- Sits between the two bearings of a robot claw's roll axis, so that the nut on the spindle can be tightened hard without loading the balls.
- Bearings: 6808, with 40 mm bore and 7 mm width; the inner rings are 44 mm outside.
- Spindle: 40 mm in diameter, running through both.
- Housing: 48 mm bore between two shoulders 81.8 mm apart, against which the outer rings stand.
- The bearings should keep 0.2 mm of end play in all.
- Clamping force: up to 5 kN.
- Turns with the spindle, sealed from dirt.
- 25 a year.

If the nut pulled the inner rings together with nothing between them, its force would pass through the balls to the housing's shoulders. A sleeve slightly longer than the distance between the shoulders takes the force itself. At 82.0 against 81.8 mm, it leaves the 0.2 mm of end play asked for.

The length is what matters, so I turn the sleeve and face both ends square. The bore is 40.1 mm, to slip over the spindle. The outside is 43.8 mm, just under the inner rings, so it can't touch a seal or an outer ring, and it clears the housing by 2.1 mm.

That leaves a 1.85 mm wall. Its 244 mm² carry 5 kN at about 20 MPa, so 6061-T6 is ample, and it keeps weight off the end of the arm. The edges have 0.3 mm chamfers.

CAD program (FreeCAD, mm):

```python
"""Roll spacer. Between the inner rings, so that the spindle's nut doesn't load the balls."""

import FreeCAD as App
import Part
from FreeCAD import Vector

ROLL_Y = (-66, 30)

start, end = ROLL_Y[0] + 7, ROLL_Y[1] - 7
outside, inside = 43.8, 40.1
edge = 0.3

base = Vector(0, 0, start)
sleeve = Part.makeCylinder(outside / 2, end - start, base)
sleeve = sleeve.cut(Part.makeCylinder(inside / 2, end - start, base))

# lead-in chamfers
rims = [e for e in sleeve.Edges if isinstance(e.Curve, Part.Circle)]
sleeve = sleeve.makeChamfer(edge, rims)

result = sleeve
Part.show(result)
```
